We need 300 pinions a year to take the drive from a 3 kW servo motor to the base gear of a robot arm, inside a greased chamber. Measured from the motor's flange, the shaft is 22 mm across and 55 long, with a 28 mm shoulder at 8, a 6 × 6 × 32 key centred at 30 and an M6 thread in its end; the mating gear has 88 teeth of module 2 and 20°, lies 112 mm off the shaft's axis and spans 38 to 58. Peak torque is 23 N m with losses, in both directions at up to 3400 rpm, play in the mesh should be about 0.08 mm, the pinion must enter through the motor's 110 mm pilot hole, and the chamber is 62 mm across and ends at 72.

The centre distance leaves 24 teeth, 52 mm over the tips, which passes the pilot hole and clears the chamber by 5 mm a side.

The drive reverses all day, so the flanks have to keep their shape. The pinion is 16MnCr5, hobbed, case-hardened and ground, with each tooth thinned by 0.04 mm as its half of the play. Its teeth are 24 mm wide and overlap the gear by 2 mm at each end.

A 40 mm hub carries the pinion back to the shaft's shoulder, so it is 52 mm long in all. The shaft then ends 5 mm inside the bore. A washer and an M6 screw therefore clamp the pinion against the shoulder, not against the shaft's end.

The key carries 23 / 0.011 = 2.1 kN. Between the keyway and the tooth roots 7.7 mm of steel remain.

The part in FreeCAD (millimetres):

```python
"""Pinion. Its toothed end lies on z = 0, 60 mm from the motor's flange, and z runs toward the motor."""

import math
import FreeCAD as App
import Part
from FreeCAD import Vector

LEAD = 0.5  # lead-in chamfer of seats and spigots


def polar(radius, angle):
    return Vector(radius * math.cos(math.radians(angle)), radius * math.sin(math.radians(angle)), 0)


MOTOR_SHAFT = 22
MOTOR_KEY = (6, 6, 32, 30)  # width, height, length, middle above the flange
MODULE = 2
PINION_TEETH = 24
BACKLASH = 0.04
PINION_Z, PINION_FACE, PINION_HUB = (258, 310), 24, 40
KEY_DEPTHS = {5: (3, 2.3), 6: (3.5, 2.8)}  # DIN 6885: in the shaft, in the hub


def involute(base, radius):
    """The angle by which an involute has turned from its base circle at radius."""
    pressure = math.acos(base / max(radius, base))
    return math.tan(pressure) - pressure


def flank(module, teeth, thin):
    """One flank of a 20 degree tooth from root to tip: radius, and angle from the tooth's middle."""
    pitch = module * teeth / 2
    base, root, tip = pitch * math.cos(math.radians(20)), pitch - 1.25 * module, pitch + module
    half = (math.pi * module / 4 - thin / 2) / pitch + involute(base, pitch)
    start = root + 0.45 * module
    points = [(r, half - involute(base, r)) for r in (start + (tip - start) * k / 4 for k in range(5))]
    return [(root, points[0][1] + 0.36 * module / root), (root + 0.13 * module, points[0][1] + 0.11 * module / root), *points]


def spur_face(teeth):
    """The teeth are hobbed here; a gear shop grinds their flanks to this size after hardening"""
    side, edges = flank(MODULE, teeth, BACKLASH), []
    for k in range(teeth):
        up, down = ([polar(r, 360 * k / teeth + way * math.degrees(a)) for r, a in side] for way in (-1, 1))
        following = polar(side[0][0], 360 * (k + 1) / teeth - math.degrees(side[0][1]))
        edges += [
            Part.Arc(up[0], up[1], up[2]).toShape(),
            Part.Arc(up[2], up[4], up[6]).toShape(),
            Part.makeLine(up[6], down[6]),
            Part.Arc(down[6], down[4], down[2]).toShape(),
            Part.Arc(down[2], down[1], down[0]).toShape(),
            Part.makeLine(down[0], following),
        ]
    return Part.Face(Part.Wire(edges))


def hub(radius, low, high):
    """A hub with a 1 mm fillet at its foot and a 1 mm chamfer at its end."""
    middle = 1 - math.sqrt(0.5)
    foot = Part.Arc(
        Vector(radius + 1, 0, low),
        Vector(radius + middle, 0, low + middle),
        Vector(radius, 0, low + 1),
    ).toShape()
    rest = Part.makePolygon([
        Vector(radius, 0, low + 1),
        Vector(radius, 0, high - 1),
        Vector(radius - 1, 0, high),
        Vector(0, 0, high),
        Vector(0, 0, low),
        Vector(radius + 1, 0, low),
    ])
    profile = Part.Face(Part.Wire([foot] + rest.Edges))
    return profile.revolve(Vector(0, 0, 0), Vector(0, 0, 1), 360)


def keyway_top(bore, key):
    """From the axis to the floor of a hub's keyway."""
    return bore / 2 + KEY_DEPTHS[key[0]][1]


high = PINION_Z[1] - PINION_Z[0]
pinion = spur_face(PINION_TEETH).extrude(Vector(0, 0, PINION_FACE))
pinion = pinion.fuse(hub(PINION_HUB / 2, PINION_FACE, high)).removeSplitter()

bore = Part.makeCylinder(MOTOR_SHAFT / 2, high)
lead_in = Part.makeCone(MOTOR_SHAFT / 2, MOTOR_SHAFT / 2 + LEAD, LEAD, Vector(0, 0, high - LEAD))
keyway = Part.makeBox(keyway_top(MOTOR_SHAFT, MOTOR_KEY), MOTOR_KEY[0], high, Vector(0, -MOTOR_KEY[0] / 2, 0))
pinion = pinion.cut(bore).cut(lead_in).cut(keyway)

result = pinion.removeSplitter()
Part.show(result)
```
